Three supply leads each split into two thinner wires beside a motor's hub. Design the lower half of the box that holds these splices; 200,000 a year.

Datum: motor axis, and the flat metal face the box lies on (z = 0).

- M2.5 threads at x = ±10.8, y = 34.8 mm.
- Hub: radius 15.5 mm. Mounting bosses: 8 mm across, at x = ±18.25, y = 31.6 mm. Their feet are wider, 14.1 mm across at the face, and a rib 5.6 mm wide slopes from each boss toward the motor axis, reaching the face 28.7 mm from it. Feet and ribs stand up to 3.8 mm high; a flat seat 6.6 mm wide, centred on x = ±10.8 mm and running along y, is cut into them at each thread.
- Leads: 3.3 mm thick, at x = 0 and ±4.4 mm, z = 3.5 mm, leaving toward +y.
- Splices, bare: 3.4 mm wide, 4.2 mm high, from y = 27.3 to 33.3 mm.
- Thin wires: 2.2 mm thick, three to a side. They leave across lines at 57.5 and 122.5 degrees, at radii 18.8, 21.2 and 23.6 mm, z = 3.5 mm.
- A lid closes it from z = 3.5 mm up, its roof's underside at 5.9 mm.
- 66 A a lead; flame retardant. Filled with resin afterwards.

The wires have to be laid in from above, so the box parts at their centre height, 3.5 mm, and this half has half of every opening. It is moulded in PA6-GF30 V0, which insulates and does not feed a fire.

The sides run along the two wire lines and the hub side is an arc of 15.8 mm radius, 0.3 mm off the hub. Walls are 1.1 mm and the floor 0.9 mm, which keeps the splices 0.5 mm above it.

The splices are bare and only 1 mm apart. A wall 0.9 mm thick stands between each pair and rises to 5.8 mm, 0.1 mm under the lid's roof, so no splice can shift against its neighbour before the resin sets. It starts 1 mm behind the splices.

Three tongues, 0.9 mm thick, stand 1.3 mm above the rim and locate the lid. Two ears, 1.6 mm thick with 2.9 mm holes, take the screws.

The part in CadQuery (millimetres):

```python
"""Junction base. z = 0 is 2 mm below the face that the box lies on, so each z here is the brief's plus 2."""

from math import atan2, cos, degrees, radians, sin
import cadquery as cq

FACE_Z = 2
EAR_X = 10.8
EAR_Y = 34.8
SMALL_CLEAR = 2.9
BLOCK_TOP, BLOCK_WALL, BLOCK_FLOOR, BLOCK_HUB_R = 9, 1.1, 0.9, 15.8
BLOCK_FRONT, BLOCK_CORNER = (7.5, 35.5), (15, 23.5)
BLOCK_SIDE = degrees(atan2(BLOCK_CORNER[1], BLOCK_CORNER[0]))
EAR_R = 3.1
EAR_T = 1.6
LEAD_D = 3.3
LEAD_PITCH = 4.4
BRANCH_D = 2.2
FLOOR_Z, WIRE_Z, BRANCH_R = FACE_Z + BLOCK_FLOOR, 5.5, (23.6, 21.2, 18.8)  # where the branches pass a side wall
SPLICE = (3.4, 4.2, 6)
SPLICE_Y = 33.3
CELL_WALL = 0.9
CELL_PAST = 1
TONGUE_T, TONGUE_H, TONGUE_L, COVER_PLAY = 0.9, 1.3, 5, 0.1  # three tongues locate the cover


def polar(r, angle, z=0):
    return cq.Vector(r * cos(radians(angle)), r * sin(radians(angle)), z)


def block_outline(inset=0, z=0):
    (fx, fy), (cx, cy) = BLOCK_FRONT, BLOCK_CORNER
    outline = (
        cq.Workplane("XY", origin=(0, 0, z))
        .polyline([(0, 0), (cx, cy), (fx, fy), (-fx, fy), (-cx, cy)])
        .close()
    )
    return outline.offset2D(-inset, "intersection") if inset else outline


def block(inset, z, height):
    hub = cq.Workplane("XY", origin=(0, 0, z)).circle(BLOCK_HUB_R + inset).extrude(height)
    return block_outline(inset, z).extrude(height).cut(hub)


def wire_openings():
    """The openings in the block's walls: (plane on the wall with its z pointing out, width, height)."""
    leads = [
        (cq.Plane((k * LEAD_PITCH, BLOCK_FRONT[1], WIRE_Z), (1, 0, 0), (0, 1, 0)), LEAD_D + 0.1, LEAD_D + 0.1)
        for k in (-1, 0, 1)
    ]
    return leads + [
        (
            cq.Plane(polar(BRANCH_R[1], angle, WIRE_Z), polar(1, angle), polar(1, angle + turn)),
            BRANCH_R[0] - BRANCH_R[2] + BRANCH_D + 0.2,
            BRANCH_D + 0.2,
        )
        for angle, turn in ((BLOCK_SIDE, -90), (180 - BLOCK_SIDE, 90))
    ]


def cut_openings():
    for wall, wide, high in wire_openings():
        opening = cq.Workplane(wall)
        opening = opening.slot2D(wide, high) if wide > high else opening.circle(high / 2)
        yield opening.extrude(BLOCK_WALL + 0.1, both=True)


def make_junction_base():
    (fx, fy), (cx, cy) = BLOCK_FRONT, BLOCK_CORNER
    floor = cq.Workplane("XY", origin=(0, 0, FLOOR_Z))
    pocket = block(BLOCK_WALL, FLOOR_Z, BLOCK_TOP)

    # walls between the splices
    cells = (
        floor.center(0, SPLICE_Y - SPLICE[2] - CELL_PAST)
        .rarray(LEAD_PITCH, 1, 2, 1)
        .rect(CELL_WALL, 10, centered=(True, False))
        .extrude(BLOCK_TOP - BLOCK_WALL - COVER_PLAY - FLOOR_Z, taper=0.6)
    )

    side_tongues = (
        cq.Sketch()
        .push([(-(fx + cx) / 2, (fy + cy) / 2), ((fx + cx) / 2, (fy + cy) / 2)])
        .circle(TONGUE_L / 2 + 0.5)
        .reset()
        .face(block_outline(BLOCK_WALL + TONGUE_T).val(), mode="s")
    )
    hub_tongue = (
        cq.Sketch()
        .push([(0, BLOCK_HUB_R)])
        .circle(TONGUE_L / 2 + 0.5)
        .reset()
        .circle(BLOCK_HUB_R + BLOCK_WALL + TONGUE_T, mode="i")
    )
    inside = cells
    for tongue in (side_tongues, hub_tongue):
        inside = inside.union(
            cq.Workplane("XY", origin=(0, 0, FLOOR_Z))
            .placeSketch(tongue)
            .extrude(WIRE_Z + TONGUE_H - FLOOR_Z, taper=0.6)
        )
    inside = inside.intersect(pocket)

    ears = (
        cq.Workplane("XY", origin=(0, 0, FACE_Z))
        .pushPoints([(-EAR_X, EAR_Y), (EAR_X, EAR_Y)])
        .circle(EAR_R)
        .extrude(EAR_T)
        .pushPoints([(-EAR_X, EAR_Y - 9 / 2), (EAR_X, EAR_Y - 9 / 2)])
        .rect(2 * EAR_R, 9)
        .extrude(EAR_T)
        .pushPoints([(-EAR_X, EAR_Y), (EAR_X, EAR_Y)])
        .circle(SMALL_CLEAR / 2)
        .cutThruAll()
    )

    base = block(0, FACE_Z, WIRE_Z - FACE_Z).union(ears).cut(pocket)
    for opening in cut_openings():
        base = base.cut(opening)
    return base.union(inside)


result = make_junction_base()
```
